Players of an arm wrestling machine grip this hand and push against it. It must feel like a hand, hurt nobody and survive rental use. Sizes are along the forearm from the elbow.

- A 25 mm steel bar runs through its middle and ends at 235 mm.
- A steel plate, 45 mm long, 56 wide and 5 thick, is welded to the bar's end, centred on it at 235 mm, with its flat sides toward the push.
- The forearm's cover ends at 172 mm, 64 mm wide and 60 thick. It is a separate piece and must not rub.
- The worst push is 375 N at the palm, either way.
- At its lowest the bar's end is 103 mm above a table.
- Sweat and daily cleaning. 300 a year, on cheap tooling.

Polyurethane foam with its own skin gives a soft hand that wipes clean, and it can be moulded straight round the bar and plate. No screw or glue can then work loose. The colour is in the foam, so wear doesn't show as chipped paint.

The push is spread by the plate: 375 N over 45 x 56 mm is 0.15 MPa. The palm is up to 89 mm wide and 71 thick, which leaves about 20 mm of foam or more over the bar there, and 14 at the wrist.

Fingers are 23 mm thick but only 20 mm apart, so they run into each other. That leaves no gap to trap a player's finger and no thin web to tear in the mould. They curl over at the knuckles, and the thumb stands off to one side for the grip.

The palm is widest on its middle plane, where a two-part mould opens, with 3 degrees of draft. It starts at 175 mm, 3 mm clear of the forearm.

The model, in build123d:

```python
"""Hand."""

import functools
import math
from bisect import bisect
from itertools import accumulate
from build123d import *

def rectangle(x0, x1, y0, y1, r=0, mode=Mode.ADD):
    with Locations(((x0 + x1) / 2, (y0 + y1) / 2)):
        RectangleRounded(x1 - x0, y1 - y0, r, mode=mode) if r else Rectangle(x1 - x0, y1 - y0, mode=mode)


def at(origin, z=(0, 0, 1), x=None):
    """A place: where the piece's origin goes, and where its z and x point."""
    z = Vector(z).normalized()
    return Plane(origin, x_dir=x or ((1, 0, 0) if abs(z.X) < 0.9 else (0, 1, 0)), z_dir=z).location


Y = Vector(0, 1, 0)
DRAFT = 3
SLOPE = math.tan(math.radians(DRAFT))
ARM_SWEEP = 35  # the forearm points this far toward the player
CORE_D, CORE_BEND_R, CORE_TAIL, CORE_REACH = 25, 50, 62, 235
PALM_PLATE = (45, 56, 5)  # length, width, thickness
WRIST, WRIST_GAP = 172, 3
AXIAL = Vector(-math.sin(math.radians(ARM_SWEEP)), math.cos(math.radians(ARM_SWEEP)), 0)  # the arm's axis, backward
ON_AXIS = Plane((0, 0, 0), x_dir=(0, 0, 1), z_dir=AXIAL)
PALM = [(WRIST + WRIST_GAP, -30, 30, -29, 27, 2.3), (195, -42, 38, -35, 35, 2.6), (228, -47, 42, -32, 39, 2.8), (258, -45, 42, -27, 34, 2.8), (284, -42, 38, -22, 26, 2.6)]
FINGER_D, FINGER_PITCH, FINGER_ROOT, KNUCKLE, FINGER_TIP = 23, 20, (212, 30), (262, 24), (279, -8)
THUMB = ((215, 26, 0), (292, 52, -2), 20, 12)  # root, tip and their radii


def section(x, y0, y1, z0, z1, n):
    """The outline across X at x, widest at z = 0 where the mould parts. n: 2 is an ellipse, 3 is full."""
    y, half, edges = (y0 + y1) / 2, (y1 - y0) / 2, []
    for high in (z1, z0):
        lean = min(SLOPE * abs(high), 0.6 * half)
        turns = [k * math.pi / 400 for k in range(401)]
        rise = [abs(math.sin(t)) ** (2 / n) if 0 < k < 400 else 0 for k, t in enumerate(turns)]
        fine = [Vector(x, y + (half - lean * r) * math.copysign(abs(math.cos(t)) ** (2 / n), math.cos(t)), high * r) for t, r in zip(turns, rise)]
        run = [0, *accumulate((b - a).length for a, b in zip(fine, fine[1:]))]
        spots = [(bisect(run, s := run[-1] * k / 12) - 1, s) for k in range(1, 12)]
        points = [fine[0], *(fine[i] + (fine[i + 1] - fine[i]) * ((s - run[i]) / (run[i + 1] - run[i])) for i, s in spots), fine[-1]]
        ways = [Vector(0, -lean, way * high).normalized() * (run[-1] / 12) for way in (1, -1)]
        edges.append(Edge.make_spline(points, ways, parameters=list(range(13)), scale=False))
    return Wire(edges)


def domed(row, depth):
    """Rows that close an end with a dome, from its tip inward."""
    x, y0, y1, z0, z1, n = row
    y = (y0 + y1) / 2
    return [(x + depth * (1 - math.sqrt(1 - f * f)), y + (y0 - y) * f, y + (y1 - y) * f, z0 * f, z1 * f, n) for f in (0.12, 0.2, 0.3, 0.4, 0.5, 0.6, 0.7, 0.8, 0.87, 0.93, 0.97, 0.99, 1)]


def limb(rows, count=22):
    """A smooth solid through the rows, lofted at even steps on curves that never overshoot them."""
    steps = [math.hypot(b[0] - a[0], max(abs(v - u) for u, v in zip(a[1:5], b[1:5]))) for a, b in zip(rows, rows[1:])]
    rates = [[(v - u) / h for u, v in zip(a, b)] for a, b, h in zip(rows, rows[1:], steps)]
    slopes = [rates[0], *([2 * p * q / (p + q) if p * q > 0 else 0 for p, q in zip(a, b)] for a, b in zip(rates, rates[1:])), rates[-1]]
    sections = []
    for i in range(count):
        s, k = i * sum(steps) / (count - 1), 0
        while k < len(steps) - 1 and s > steps[k]:
            s, k = s - steps[k], k + 1
        t, h = s / steps[k], steps[k]
        sections.append(section(*[(1 + 2 * t) * (1 - t) ** 2 * a + t * (1 - t) ** 2 * h * p + t * t * (3 - 2 * t) * b + t * t * (t - 1) * h * q
                                  for a, b, p, q in zip(rows[k], rows[k + 1], slopes[k], slopes[k + 1])]))
    return Solid.make_loft(sections)


def finger(a, b, ra, rb):
    """A tapered rod with round ends."""
    long = math.dist(a, b)
    s = (ra - rb) / long
    c = math.sqrt(1 - s * s)
    with BuildPart(mode=Mode.PRIVATE) as bone:
        with BuildSketch(Plane.XZ):
            with BuildLine():
                RadiusArc((0, -ra), (ra * c, ra * s), -ra)
                Line((ra * c, ra * s), (rb * c, long + rb * s))
                RadiusArc((rb * c, long + rb * s), (0, long + rb), -rb)
                Line((0, long + rb), (0, -ra))
            make_face()
        revolve(axis=Axis.Z)
    return at(a, Vector(b) - Vector(a), (Vector(b) - Vector(a)).cross(Y).normalized()) * bone.part


@functools.cache
def make_arm_core():
    with BuildPart() as core:
        with BuildLine() as path:
            FilletPolyline(AXIAL * CORE_TAIL, (0, 0, 0), (CORE_REACH, 0, 0), radius=CORE_BEND_R)
        with BuildSketch(ON_AXIS.offset(CORE_TAIL)):
            Circle(CORE_D / 2)
        sweep(path=path.line)
    return core.part


def make_palm_plate():
    long, wide, t = PALM_PLATE
    with BuildPart() as plate:
        with BuildSketch():
            rectangle(-long / 2, long / 2, -wide / 2, wide / 2, 6)
            rectangle(-long, 0, -CORE_D / 2 - 0.1, CORE_D / 2 + 0.1, mode=Mode.SUBTRACT)
        extrude(amount=t)
    return plate.part


ON_PALM = Pos(CORE_REACH, 0, -PALM_PLATE[2] / 2)


@functools.cache
def hand_skin():
    r = FINGER_D / 2
    with BuildPart() as skin:
        add(limb(PALM[:-1] + domed(PALM[-1], -20)[::-1]))
        for k in (-1.5, -0.5, 0.5, 1.5):
            y, drop = k * FINGER_PITCH - 3, 7 * (abs(k) - 0.5)
            add(finger((FINGER_ROOT[0], 0.85 * y, FINGER_ROOT[1] - drop - 3), (KNUCKLE[0], y, KNUCKLE[1] - drop), r, r + 1))
            add(finger((KNUCKLE[0] + 6, y, KNUCKLE[1] - drop - 7), (FINGER_TIP[0] - drop / 2, y, FINGER_TIP[1]), r, r - 0.5))
        add(finger(*THUMB))
    return skin.part


with BuildPart() as hand:
    add(hand_skin())
    add(make_arm_core(), mode=Mode.SUBTRACT)
    add(ON_PALM * make_palm_plate(), mode=Mode.SUBTRACT)

result = hand.part
```
